- Housing and cylinder of a two-jaw air gripper. Heights are from the wrist face, positions from the axis; X is the jaw line.
- Piston: 62.8 mm, 11.2 mm stroke; its front stop face ends at 29.5, in a 28 mm cup. The front round the cup is 62 mm across, carries the magnet and ends at 34.2; the full 62.8 mm ends at 28.7.
- Cap: 64.86 x 6 mm, rear face at 5, on a DIN 472 65 mm ring.
- Cam: 15.93 mm rod with 16 x 20 x 2.4 seal. Head travels between 39.6 and 60.8; 34 x 14.5 mm along X, lugs 42 x 6.96 along Y. Side load 2.55 kN.
- Jaws: feet 24 x 9.96 mm from 45, necks 11.96; 31 N m tips each.
- Cover: 53.7 x 1 mm, top at 62; M3 at (16, -16), (-16, 16).
- Wrist: 65 x 2 mm spigot; M6 from behind or M5 from the front on 66 x 38; 5 mm pins at X 38 and -40.
- Two M5 gasket fittings; two switch grooves, mouth 5.2, inside 6.8, depth 7.
- Air 0.6 MPa; 1,500 a year.

Two undercut switch grooves run the full length, so the section is extruded in 6061-T6. At 62 mm each, 1,500 bodies use 93 m a year, enough for a die. Slices are turned from both ends, milled and hard anodised, which gives the steel jaws a hard track.

An outside diameter of 86 mm leaves 3.5 mm between switch groove and cap seat, and the M6 threads leave 2.6 mm: 0.6 x 32.5 / 2.6 = 7.5 MPa of hoop stress. A wall between cylinder and cam chamber guides the rod on two lands either side of its seal. Its 26 mm boss stops the piston at 29.5, while the floor around it lies at 35, so air can spread.

The T-slot holds the jaw feet down. Cross slots, 7 mm wide after coating, take the cam's side load. Bolt pockets, 9.5 mm wide and 14 mm deep, open through the wall for M5 heads. They leave 2 mm beside the T-slot, the wall to watch in testing.

CAD program (CadQuery, mm):

```python
"""Body."""

from math import atan2, cos, degrees, hypot, radians, sin, tan
import cadquery as cq

COAT = 0.015  # what 30 um of hard anodising adds to a face
EDGE = 0.3  # broken edges and small lead-ins
LEAD = 0.5  # lead-ins of bores and shafts
SEAL_LEAD_L = 1.2  # 20 degree lead-ins, where a seal enters the body
SEAL_LEAD = SEAL_LEAD_L * tan(radians(20))
DRILL_POINT = 140
PITCH = {3: 0.5, 5: 0.8, 6: 1, 8: 1.25}  # ISO metric coarse
BODY_D, BODY_H = 86, 62
BODY_R = BODY_D / 2
RIM_W, RIM_H = 4, 3  # front chamfer
GROOVE_ANGLES = (59, 129)  # switch grooves, from the jaw line
GROOVE_MOUTH, GROOVE_W, GROOVE_DEPTH, GROOVE_LIP, GROOVE_FILLET = 5.2, 6.8, 7, 3.3, 0.35
BOLT_X, BOLT_Y = 66, 38  # mounting pattern
BOLT_HOLE = 5.1  # passes M5 from the front
MOUNT_THREAD, MOUNT_DEPTH = 6, 12  # M6 from the rear
POCKET_W, POCKET_DEPTH = 9.5, 14
BOLTS = [(i * BOLT_X / 2, j * BOLT_Y / 2) for i, j in ((1, 1), (-1, 1), (-1, -1), (1, -1))]
DOWEL_D, DOWEL_DEPTH, DOWEL_X = 5, 5, 38  # hole and slot 5 H9 for ISO 2338 pins
DOWEL_CORE, DOWEL_DRILLED = 4.8, 6  # drilled ahead of the reamer
OPEN_PORT = (-67, 12)  # angle from the jaw line, height
CLOSE_PORT = (-113, 34)
PORT_THREAD, PORT_DEPTH, PORT_DRILLED = 5, 5.5, 7.5  # M5 air port for a gasket fitting
SPOT_D, SPOT_DEPTH = 10, 1
ORIFICE_D = 1.5
ORIFICE_SHIFT = -0.6  # the opening orifice breaks out through the cap's shoulder, short of the seal's track
NECK_W = 12  # mouth of the T-slot after coating, for the jaws' necks
FOOT_W, FOOT_T, FOOT_GAP = 24, 10, 0.2
SLOT_Z = 45
RELIEF_DEPTH = 0.7  # grease channel under the jaws
SEAT_D, SEAT_EDGE, COVER_T = 54, 0.2, 1
COVER_Z = BODY_H - COVER_T
SCREW_SQUARE = 32
SCREWS = [(i * SCREW_SQUARE / 2, -i * SCREW_SQUARE / 2) for i in (1, -1)]
SCREW_THREAD = 3
SCREW_DEPTH, SCREW_DRILLED = 8, 10
SEAT_SINK = 5  # keeps the head 0.35 off the body, so that it clamps the cover
BORE_D = 63
RECESS_D, RECESS_DEPTH = 65, 2.5  # centring recess 65 H9
RING_D, RING_T, RING_GROOVE_W = 68, 2.5, 2.65  # DIN 472 for a 65 bore
CAP_Z, CAP_T = RECESS_DEPTH + RING_T, 6
PISTON_Z = CAP_Z + CAP_T
SHOULDER_Z = PISTON_Z + 0.15  # end play, so that the ring can spring in; air holds the cap back on the ring
BOSS_D, BOSS_Z = 26, 29.5  # guides the rod and stops the piston
CHANNEL_D, FLOOR_Z = 62.6, 35  # ring of air round the boss
TAPER_Z, TAPER = 28.9, 30  # leads the magnet from the bore into that channel
ROD_HOLE = 16
ROD_GROOVE_D, ROD_GROOVE_W, ROD_GROOVE_Z = 20, 2.7, 33.4
CHAMBER_L, CHAMBER_W, CHAMBER_R, CHAMBER_Z = 40, 18, 4.5, 39.1  # room for the cam's head
GUIDE_W, GUIDE_END, GUIDE_R = 7, 21, 3  # two slots across the chamber take the cam's side load and torque


def half_section(*points):
    """A closed outline of (radius, height) points, to revolve about Z."""
    return cq.Workplane("XZ").polyline(points).close()


def tap_drill(thread):
    return round(thread - PITCH[thread], 1)


def drill_tip(d):
    return d / 2 / tan(radians(DRILL_POINT / 2))


def blind_hole(d, depth, core, drilled, sink):
    """The room of a countersunk hole that is drilled, then tapped or reamed, from its mouth down."""
    return half_section((0, 0), (sink / 2, 0), (d / 2, (d - sink) / 2), (d / 2, -depth), (core / 2, -depth),
                        (core / 2, -drilled), (0, -drilled - drill_tip(core))).revolve()


def tapped_hole(thread, depth, drilled, sink):
    return blind_hole(thread, depth, tap_drill(thread), drilled, sink)


def port_face(angle, height):
    """The spot face of an air port, looking outward."""
    outward = cq.Vector(cos(radians(angle)), sin(radians(angle)), 0)
    return cq.Plane(outward * (BODY_R - SPOT_DEPTH) + cq.Vector(0, 0, height), xDir=(0, 0, 1), normal=outward)


def switch_groove():
    """The room of an undercut switch groove, on the jaw line."""
    floor, lip, end = BODY_R - GROOVE_DEPTH, BODY_R - GROOVE_LIP, BODY_R + GROOVE_DEPTH
    half = [(floor, GROOVE_W / 2), (lip, GROOVE_W / 2), (lip, GROOVE_MOUTH / 2), (end, GROOVE_MOUTH / 2)]
    return (
        cq.Workplane()
        .polyline(half + [(x, -y) for x, y in reversed(half)])
        .close()
        .extrude(BODY_H)
        .edges("|Z and (not >X)")
        .fillet(GROOVE_FILLET)
    )


def chamber(height, grow=0):
    """The room for the cam's hooks, crossed by the guide slots for its lugs."""
    guide_w = GUIDE_W + 2 * (COAT + grow)
    guides = cq.Workplane().slot2D(2 * GUIDE_END + guide_w, guide_w, 90).extrude(height)
    return (
        cq.Workplane()
        .rect(CHAMBER_L + 2 * grow, CHAMBER_W + 2 * grow)
        .extrude(height)
        .edges("|Z")
        .fillet(CHAMBER_R + grow)
        .union(guides)
        .edges("|Z")
        .edges(cq.selectors.BoxSelector((-GUIDE_W, -CHAMBER_W, 0), (GUIDE_W, CHAMBER_W, height)))
        .fillet(GUIDE_R - grow)
    )


body = cq.Workplane().circle(BODY_R).extrude(BODY_H)
for angle in GROOVE_ANGLES:
    body = body.cut(switch_groove().rotate((0, 0, 0), (0, 0, 1), angle))

# Front and rear rims
body = body.cut(half_section((BODY_R - RIM_W, BODY_H), (BODY_R + RIM_W, BODY_H - 2 * RIM_H),
                             (BODY_R + RIM_W, BODY_H)).revolve())
body = body.cut(half_section((BODY_R - LEAD, 0), (BODY_R + LEAD, 0), (BODY_R + LEAD, 2 * LEAD)).revolve())

# Recess, ring groove, cap seat, bore, air channel, boss and rod hole with its seal groove
recess, bore, rod = RECESS_D / 2, BORE_D / 2, ROD_HOLE / 2
ring_end, seal_end = RECESS_DEPTH + RING_GROOVE_W, ROD_GROOVE_Z + ROD_GROOVE_W
taper_end = TAPER_Z + (bore - CHANNEL_D / 2) / tan(radians(TAPER))
body = body.cut(half_section(
    (0, 0), (recess + SEAL_LEAD, 0), (recess, SEAL_LEAD_L), (recess, RECESS_DEPTH), (RING_D / 2, RECESS_DEPTH),
    (RING_D / 2, ring_end), (recess + SEAL_LEAD, ring_end), (recess, ring_end + SEAL_LEAD_L), (recess, SHOULDER_Z),
    (bore + SEAL_LEAD, SHOULDER_Z), (bore, SHOULDER_Z + SEAL_LEAD_L), (bore, TAPER_Z), (CHANNEL_D / 2, taper_end),
    (CHANNEL_D / 2, FLOOR_Z), (BOSS_D / 2, FLOOR_Z), (BOSS_D / 2, BOSS_Z), (rod + EDGE, BOSS_Z),
    (rod, BOSS_Z + EDGE), (rod, ROD_GROOVE_Z), (ROD_GROOVE_D / 2, ROD_GROOVE_Z), (ROD_GROOVE_D / 2, seal_end),
    (rod, seal_end), (rod, CHAMBER_Z - EDGE), (rod + EDGE, CHAMBER_Z), (0, CHAMBER_Z)).revolve())

# Cam chamber and guide slots, with a lead-in
body = body.cut(chamber(BODY_H).translate((0, 0, CHAMBER_Z)))
body = body.cut(
    chamber(COVER_T + EDGE, EDGE)
    .faces("<Z")
    .edges()
    .chamfer(EDGE)
    .translate((0, 0, COVER_Z - EDGE))
)

# T-slot and its relief; the lips are chamfered to clear the root of the jaw's neck
neck, foot = NECK_W / 2 + COAT, FOOT_W / 2 + FOOT_GAP
foot_bottom, foot_top = SLOT_Z - COAT, SLOT_Z + FOOT_T + COAT
half_slot = [(neck, BODY_H), (neck, foot_top + EDGE), (neck + EDGE, foot_top), (foot, foot_top),
             (foot, foot_bottom), (neck, foot_bottom), (neck, SLOT_Z - RELIEF_DEPTH)]
body = body.cut(
    cq.Workplane("YZ")
    .polyline(half_slot + [(-y, z) for y, z in reversed(half_slot)])
    .close()
    .extrude(BODY_D, both=True)
)

# Cover seat and its threads
body = body.cut(half_section((0, COVER_Z), (SEAT_D / 2, COVER_Z), (SEAT_D / 2, BODY_H - SEAT_EDGE),
                             (SEAT_D / 2 + SEAT_EDGE, BODY_H), (0, BODY_H)).revolve())
for x, y in SCREWS:
    body = body.cut(tapped_hole(SCREW_THREAD, SCREW_DEPTH, SCREW_DRILLED, SEAT_SINK).translate((x, y, COVER_Z)))

# Bolt pockets, open through the wall
for x, y in BOLTS:
    body = body.cut(
        cq.Workplane(origin=(1.2 * x, 1.2 * y, BODY_H))
        .slot2D(0.4 * hypot(x, y) + POCKET_W, POCKET_W, degrees(atan2(y, x)))
        .extrude(-POCKET_DEPTH)
    )
body = (
    body.copyWorkplane(cq.Workplane(origin=(0, 0, BODY_H - POCKET_DEPTH)))
    .pushPoints(BOLTS)
    .cskHole(BOLT_HOLE, BOLT_HOLE + 2 * EDGE, 90)
)

# Rear threads, dowel hole and locating slot
body = (
    body.copyWorkplane(cq.Workplane(cq.Plane((0, 0, 0), xDir=(1, 0, 0), normal=(0, 0, -1))))
    .pushPoints(BOLTS)
    .cskHole(MOUNT_THREAD, MOUNT_THREAD + 2 * EDGE, 90, depth=MOUNT_DEPTH)
)
body = body.cut(
    blind_hole(DOWEL_D, DOWEL_DEPTH, DOWEL_CORE, DOWEL_DRILLED, DOWEL_D + 2 * EDGE)
    .rotate((0, 0, 0), (1, 0, 0), 180)
    .translate((DOWEL_X, 0, 0))
)
body = body.cut(
    cq.Workplane(origin=(-BODY_R, 0, 0))
    .slot2D(2 * (BODY_R - DOWEL_X) + DOWEL_D, DOWEL_D)
    .extrude(DOWEL_DEPTH)
)

# Air ports, with flat floors for the orifices to start on
thread, core = PORT_THREAD / 2, tap_drill(PORT_THREAD) / 2
port = half_section((0, 2 * SPOT_DEPTH), (SPOT_D / 2, 2 * SPOT_DEPTH), (SPOT_D / 2, 0), (thread + EDGE / 2, 0),
                    (thread, -EDGE / 2), (thread, -PORT_DEPTH), (core, -PORT_DEPTH), (core, -PORT_DRILLED),
                    (0, -PORT_DRILLED)).revolve()
for place, shift in ((OPEN_PORT, ORIFICE_SHIFT), (CLOSE_PORT, 0)):
    face = port_face(*place)
    body = body.cut(cq.Workplane(obj=port.val().moved(face.location)))
    body = body.cut(
        cq.Workplane(face).center(shift, 0).circle(ORIFICE_D / 2).extrude(-(BODY_R - BORE_D / 2))
    )

result = body
```
